The robot's arm stands on a shelf between two vertical side plates, in front of a lifting column. You design the shelf. Origin where the arm's vertical axis meets the top face; x forward.

The arm's foot is a 12 mm plate reaching from x = -152 to 74. It has 9 mm holes for M8 at (-8, ±84) and (-140, ±44), and is located by two 6 mm pins at (-76, ±78), which belong to the shelf. Arm and load weigh 22 kg and tilt the foot by up to 140 N m in any direction.

The side plates are 10 mm thick, with inner faces at y = ±105 and holes for M6 at x = -159, -48 and 63, all 6 mm below the top face. They end at x = 82. The column's front face is at x = -202 and slides past; leave 25 mm there for fingers. The arm must come off from above, with one key. One robot a year.

With the arm's foot above and side plates at both edges, this is a flat plate loaded across its width. I take 6061-T6, 12 mm thick, 259 x 210, from x = -177 (the finger gap) to 82 (the end of the side plates). It is laser-cut, drilled, reamed, tapped, tumbled and powder coated, with threads and pin holes plugged to keep the coat out.

If the arm tilts sideways, half of the 140 N m bends the plate at its middle: 70,000 / (259 · 12² / 6) = 11 MPa. The thickness comes from the edges instead. The M6 threads there lie in mid-thickness, with 3 mm of metal on each side. They are 17 mm deep, for screws that enter 15.

The M8 holes are threaded right through the plate, so nobody has to hold nuts below. An M8 x 22 through the arm's foot enters by 10 mm.

The pin holes are reamed to 5.98, so the 6 mm pins press in and stay when the arm is lifted off.

The part in FreeCAD (millimetres):

```python
"""Arm plate, drawn where it stands in the robot: the arm's axis meets its top face at (420, 0, 605); x forward, z up."""

import FreeCAD as App
import Part
from FreeCAD import Vector

PITCH = {2: 0.4, 2.5: 0.45, 3: 0.5, 4: 0.7, 5: 0.8, 6: 1, 8: 1.25, 10: 1.5}  # ISO 261 coarse
PRESS = 0.02  # interference of a press fit
DOWN = Vector(0, 0, -1)


def drill(shape, kind, size, spots, way, depth):
    """Holes from each spot along way. Kinds: reamed and thread (through), tapped (blind)."""
    tools = []
    for spot in spots:
        tool = Part.makeCylinder(size / 2, depth, spot, way)
        if kind == "tapped":
            core, deep = round(size - PITCH[size], 1), depth + 3 * PITCH[size]
            tool = tool.fuse([
                Part.makeCylinder(core / 2, deep - depth, spot + way * depth, way),
                Part.makeCone(core / 2, 0, 0.3 * core, spot + way * deep, way),
            ])
        tools.append(tool)
    return shape.cut(tools)


FOOT_AT = Vector(420, 0, 605)
FOOT_T = 12
FOOT_BOLTS = [(-8, 84, FOOT_T), (-8, -84, FOOT_T), (-140, 44, FOOT_T), (-140, -44, FOOT_T)]  # four M8
FOOT_DOWELS = [(-76, 78, FOOT_T), (-76, -78, FOOT_T)]  # two 6 mm pins
LIFT_X = 138
FINGER_GAP = 25  # ISO 13854: left between the column and all that comes down on it or passes it
OUTER_X, OUTER_Y = 80, 80
TRUSS_CLEAR = LIFT_X + OUTER_X + FINGER_GAP
TRUSS_HALF = OUTER_Y + FINGER_GAP
TRUSS_NOSE = 502
TRUSS_FLOOR = FOOT_AT.z
TRUSS_FLOOR_T = 12
FLOOR_SCREWS = (261, 372, 483)

foot = Vector(FOOT_AT.x, FOOT_AT.y, TRUSS_FLOOR - FOOT_T)
plate = Part.makeBox(
    TRUSS_NOSE - TRUSS_CLEAR,
    2 * TRUSS_HALF,
    TRUSS_FLOOR_T,
    Vector(TRUSS_CLEAR, -TRUSS_HALF, TRUSS_FLOOR - TRUSS_FLOOR_T),
)
plate = drill(plate, "thread", 8, [foot + Vector(*p) for p in FOOT_BOLTS], DOWN, TRUSS_FLOOR_T)
plate = drill(plate, "reamed", 6 - PRESS, [foot + Vector(*p) for p in FOOT_DOWELS], DOWN, TRUSS_FLOOR_T)
for side in (1, -1):
    spots = [Vector(x, side * TRUSS_HALF, TRUSS_FLOOR - TRUSS_FLOOR_T / 2) for x in FLOOR_SCREWS]
    plate = drill(plate, "tapped", 6, spots, Vector(0, -side, 0), 17)

result = plate.removeSplitter()
Part.show(result)
```
